- Forearm and hand of a soccer robot's right arm. It pushes a 25 g ball, is rated for 60 g at the hand, and props the robot up when it rises.
- Datum: elbow centre, arm hanging; x outward, y back, z up.
- Aluminium spine: outer face at x = 23, 2 mm thick, down to z = −96. Holes of 2.4 mm at (y, z) = (−6.5, −24), (1, −46), (4, −88); M2 thread at (0, 12.5).
- The upper arm, with its cover and screw heads, fills the space out to x = 19.1; the forearm folds 120° forward past them.
- Rubber hand pad: 6 mm thick, y = 12 to 18, from z = −83 to −125, x = −3 to 17. Its inner edge and tip must touch first.
- Trunk and thigh pass close on the inner side.
- Load: about 7 N at the pad while rising, plus falls.
- White; 20 a year.

The folding elbow shapes the upper end. Above z = −28 I keep only an outer cheek, from x = 20.5 outward, so the upper arm passes 1.4 mm inside it. Below, the shell is a channel, open toward the body.

An open channel twists easily, and the pad's 7 N acts 37 mm below the lowest screw. A closed band, 23 mm high, ties the channel's two edges together just above the pad.

It is printed in PA12 powder with a 1.5 mm wall. The changing section, the bosses and the closed band would need a mould with slides, far too much for 20 a year.

Three tapping screws from inside the spine enter 7 mm bosses, so the outside stays smooth. A fourth screw goes in from outside near the top, under a notch. The pad lies on a thickened land and passes through the shell's tip at z = −122, so 3 mm of rubber stands proud.

The model, in FreeCAD:

```python
"""Right forearm shell. It is drawn as the left one, with x outward, and mirrored at the end, so that outward is -x in the result."""

import math
import FreeCAD as App
import Part
from FreeCAD import Vector

SHEET = 2
THICK = 3
WALL = 1.5
M2_CLEAR = 2.2
M2_HEAD_ROOM = 4.6
TAPPING_PILOT = 1.7
PILOT_DEPTH = 5.1
BOSS_D = 7
HORN_FACE = 21  # inner face of the spine, from the elbow's centre
SHELL_SCREWS = [(-6.5, -24), (1, -46), (4, -88)]  # from inside
SHELL_TOP_SCREW = (0, 12.5)  # from outside, under the notch
FOREARM_ROWS = [(41, 25.5, -15.5, 15), (0, 28, -15.5, 23.5), (-30, 29, -15.5, 26), (-60, 29.5, -15.5, 27), (-88, 29, -15, 26), (-109, 26.5, -13, 23), (-122, 20, -8, 16)]  # z, outer x, front y, back y
FOREARM_R = 7
FOREARM_OPEN = [(-40, 45), (20.5, 45), (20.5, -28), (-6, -28, 1), (-16, -48, 6), (0, -78, 20), (7, -108, 20), (9, -140), (-40, -140)]
FOREARM_NOTCH = [(-8, 45), (-8, 26, 2), (9, 26, 2), (9, 45)]
WRIST_BAND = [(10, -14.6), (-2, -14.6, 10), (-16.5, -10, 6), (-16.5, 22, 6), (-2, 25.8, 10), (10, 25.8)]
WRIST_Z = (-73, -50)
HAND_PAD = [(-3, -87, 3), (16, -83, 2), (17, -110, 10), (15, -125, 4), (6, -125, 4), (-3, -101, 6)]  # it stands proud of the shell at the inner edge and the tip
HAND_PAD_Y = 18
HAND_PAD_T = 6
GLUE_GAP = 0.1
THROUGH = 200


def side(x=0):
    """Placement for a profile with (y, z) coordinates."""
    return App.Placement(Vector(x, 0, 0), App.Rotation(Vector(1, 1, 1), 120))


def front(y=0):
    """Placement for a profile with (x, z) coordinates."""
    return App.Placement(Vector(0, y, 0), App.Rotation(Vector(1, 0, 0), 90))


def level(z=0):
    return App.Placement(Vector(0, 0, z), App.Rotation())


def outline(plane, corners, grow=0):
    """Face with the given corners; a corner's third number is its radius."""
    if sum(a[0] * b[1] - b[0] * a[1] for a, b in zip(corners, [*corners[1:], corners[0]])) < 0:
        corners = corners[::-1]
    points = [Vector(c[0], c[1], 0) for c in corners]
    bends = []  # start, middle and end of each corner
    for i, corner in enumerate(corners):
        p = points[i]
        if len(corner) == 2:
            bends.append((p, None, p))
            continue
        radius = corner[2]
        a = (points[i - 1] - p).normalize()
        b = (points[(i + 1) % len(points)] - p).normalize()
        half = a.getAngle(b) / 2
        reach = radius / math.tan(half)
        middle = p + (a + b).normalize() * (radius / math.sin(half) - radius)
        bends.append((p + a * reach, middle, p + b * reach))
    edges = []
    for i, (start, middle, end) in enumerate(bends):
        edges.append(Part.LineSegment(bends[i - 1][2], start).toShape())
        if middle is not None:
            edges.append(Part.Arc(start, middle, end).toShape())
    face = Part.Face(Part.Wire(edges))
    if grow:
        face = face.makeOffset2D(grow)
    return face.transformed(plane.toMatrix())


def cylinders(x, centres, d, length):
    """Cylinders from x outward, at (y, z) centres."""
    return [Part.makeCylinder(d / 2, length, Vector(x, y, z), Vector(1, 0, 0)) for y, z in centres]


def forearm_loft(inset=0):
    width = 60
    rows = [*FOREARM_ROWS[:-1], (FOREARM_ROWS[-1][0] + inset, *FOREARM_ROWS[-1][1:])]
    radius = FOREARM_R - inset
    sections = []
    for z, x, y0, y1 in rows:
        left, right = x - width + inset, x - inset
        low, high = y0 + inset, y1 - inset
        corners = [(left, low, radius), (right, low, radius), (right, high, radius), (left, high, radius)]
        sections.append(outline(level(z), corners).OuterWire)
    return Part.makeLoft(sections, True, False, False, 8)


def make_left_forearm_shell():
    spine = HORN_FACE + SHEET

    hollow = forearm_loft(WALL)
    hollow = hollow.cut(cylinders(spine, [SHELL_TOP_SCREW, *SHELL_SCREWS], BOSS_D, THROUGH))
    hollow = hollow.cut(outline(front(HAND_PAD_Y), HAND_PAD).extrude(Vector(0, THROUGH, 0)))  # land for the hand pad

    shell = forearm_loft().cut(hollow)
    shell = shell.cut(outline(front(-THROUGH), FOREARM_OPEN).extrude(Vector(0, 2 * THROUGH, 0)))
    shell = shell.cut(outline(side(), FOREARM_NOTCH).extrude(Vector(THROUGH, 0, 0)))

    height = Vector(0, 0, WRIST_Z[1] - WRIST_Z[0])
    band = outline(level(WRIST_Z[0]), WRIST_BAND).extrude(height)
    band = band.cut(outline(level(WRIST_Z[0]), WRIST_BAND, -WALL).extrude(height))
    band = band.cut(Part.makeBox(THROUGH, THROUGH, THROUGH, Vector(WRIST_BAND[0][0] - 2 * WALL, -THROUGH / 2, -THROUGH / 2)))
    shell = shell.fuse(band)

    shell = shell.cut(outline(front(HAND_PAD_Y), HAND_PAD, GLUE_GAP).extrude(Vector(0, -(HAND_PAD_T + GLUE_GAP), 0)))  # the pad passes through the tip
    shell = shell.cut(cylinders(spine, SHELL_SCREWS, TAPPING_PILOT, PILOT_DEPTH))
    shell = shell.cut(cylinders(spine, [SHELL_TOP_SCREW], M2_CLEAR + 0.2, THICK))
    shell = shell.cut(cylinders(spine + THICK, [SHELL_TOP_SCREW], M2_HEAD_ROOM, THROUGH))
    return shell.removeSplitter()


result = make_left_forearm_shell().mirror(Vector(0, 0, 0), Vector(1, 0, 0))
Part.show(result)
```
